Suspenders carry a hip brace that weighs about 3.3 kg. Between the shoulder blades a fabric yoke joins both shoulder straps to one rear strap. This piece links the yoke to the rear strap's buckle, and pads the back under it. Heights are from the yoke's middle.

- Yoke: lies on this piece's outer face and reaches 24 mm down.
- Shoulder straps: 5 mm thick, under the same yoke. They begin 8 mm up.
- Buckle: 27 mm wide, from 67 to 98 mm down, with its two bars at 71 and 83. Its 20 mm webbing tab is sewn to this piece's outer face from 33 mm down.
- Load: when the brace hangs by the yoke, all its weight, 32 N.
- It lies on a moving, sweating back.
- 800 a year.

This is a pad that also carries a little pull. On 45 mm of width, 32 N is 0.7 N per millimetre, which the fabric faces of a foam laminate carry without a webbing underneath.

It is 5 mm thick like the shoulder straps, so the yoke lies flat over all three. It starts 3 mm below the yoke's middle, clear of the straps, and so has about 21 mm under the yoke for the seam.

Its lower end is 92 mm down, past both of the buckle's bars, so these press on foam and not on the spine. At 45 mm it stands out 9 mm on either side of the buckle.

The lower corners are rounded to 16 mm, because that end is free and would curl or dig in. The upper corners are hidden under the yoke and have only 2 mm. It is cut flat on a steel-rule die.

The part in build123d (millimetres):

```python
"""Rear tongue."""

from collections import namedtuple
from math import ceil, copysign, cos, radians, sin, tan
from build123d import *

Cut = namedtuple("Cut", "outline t bends holes slots", defaults=((), (), ()))
STRAP_T = 5
STRAP_W = 45
TONGUE_L = 92


def arc_length(angle, radius, t):
    return radians(abs(angle)) * (radius + t / 2)


def strip(start, end, width, r=0):
    return [(start, -width / 2, r), (end, -width / 2, r), (end, width / 2, r), (start, width / 2, r)]


TONGUE = Cut([(-TONGUE_L, -STRAP_W / 2, 16), (-3, -STRAP_W / 2, 2), (-3, STRAP_W / 2, 2), (-TONGUE_L, STRAP_W / 2, 16)], STRAP_T)


def rounded(corners):
    """A face from corners (x, y, radius)."""
    points, runs, edges = [Vector(c[0], c[1]) for c in corners], [], []
    for k, (p, corner) in enumerate(zip(points, corners)):
        a, b = (points[k - 1] - p).normalized(), (points[(k + 1) % len(points)] - p).normalized()
        r, half = corner[2] if len(corner) > 2 else 0, radians(a.get_angle(b)) / 2
        runs.append([p + a * (r / tan(half)), p + (a + b).normalized() * (r / sin(half) - r), p + b * (r / tan(half))] if r else [p])
    for before, run in zip(runs[-1:] + runs, runs):
        if (run[0] - before[-1]).length > 1e-6:
            edges.append(Edge.make_line(before[-1], run[0]))
        if len(run) == 3:
            edges.append(Edge.make_three_point_arc(*run))
    face = Face(Wire(edges))
    return face if face.normal_at().Z > 0 else -face


def flat_of(cut):
    slots = [rounded(strip(-(length + width) / 2, (length + width) / 2, width, width / 2)).outer_wire().moved(Pos(x, y)) for x, y, length, width in cut.slots]
    return Face(rounded(cut.outline).outer_wire(), [Wire.make_circle(d / 2, Plane((x, y, 0))) for x, y, d in cut.holes] + slots)


def folds(cut):
    """Where each flat stretch of a cut lies once it is bent; the one at x = 0 stays."""
    places = [Location()]
    for x, skew, angle, r in cut.bends:
        line, axis, half = Location((x, 0, cut.t / 2), (0, 0, skew)), copysign(r + cut.t / 2, angle), arc_length(angle, r, cut.t) / 2
        places.append(places[-1] * line * Pos(-half, 0, axis) * Rot(0, -angle, 0) * Pos(-half, 0, -axis) * line.inverse())
    home = places[sum(bend[0] < 0 for bend in cut.bends)].inverse()
    return [home * place for place in places]


def folded(cut):
    """The cut, bent: its underside is laid over a drum at each bend, and thickened."""
    far, rest, faces, places = 2000, [flat_of(cut)], [], folds(cut)

    def take(line, to):
        area = line * Pos(to - far / 2, 0) * Face.make_rect(far, far)
        taken = [f for face in rest for f in face.intersect(area) or [] if isinstance(f, Face)]
        rest[:] = [f for face in rest for f in (face - area).faces()]
        return taken

    for (x, skew, angle, r), place in zip(cut.bends, places):
        line, length, side = Location((x, 0, 0), (0, 0, skew)), arc_length(angle, r, cut.t), copysign(1, angle)
        faces += [place * face for face in take(line, -length / 2)]
        parts, middle = ceil(abs(angle) / 125), r + cut.t / 2
        radius = middle + side * cut.t / 2
        drum = Face.extrude(Edge.make_three_point_arc(*[(radius * sin(a), -far / 2, -side * radius * cos(a)) for a in (-1.3, 0, 1.3)]), (0, far, 0))
        for k in range(parts):
            def seen(p):
                return Vector(radius * sin((p.X - length * ((k + 0.5) / parts - 0.5)) / middle), p.Y, -far / 10)

            def shadow(wire):
                return Wire([Edge.make_line(seen(e @ 0), seen(e @ 1)) if e.geom_type == GeomType.LINE and min(abs((e % 0).X), abs((e % 0).Y)) < 1e-7
                             else Edge.make_spline([seen(e @ (i / 10)) for i in range(11)], parameters=list(range(11))) for e in wire.edges()])

            for face in take(line, length * ((k + 1) / parts - 0.5)):
                face = line.inverse() * face
                prism = Solid.extrude(Face(shadow(face.outer_wire()), [shadow(w) for w in face.inner_wires()]), (0, 0, far / 5))
                onto = place * line * Pos(-length / 2, 0, cut.t / 2 + side * middle) * Rot(0, -angle * (k + 0.5) / parts, 0)
                faces += [onto * f for f in drum.intersect(prism).faces()]
    skin = Shell(faces + [places[-1] * face for face in rest])
    base = next(f for f in skin.faces().filter_by(Plane.XY) if abs(f.center().Z) < 1e-6)
    return Solid.thicken(skin, cut.t * base.normal_at().Z)


cut = TONGUE

with BuildPart() as piece:
    if cut.bends:
        add(folded(cut))
    else:
        extrude(flat_of(cut), cut.t, dir=(0, 0, 1))

result = piece.part
```
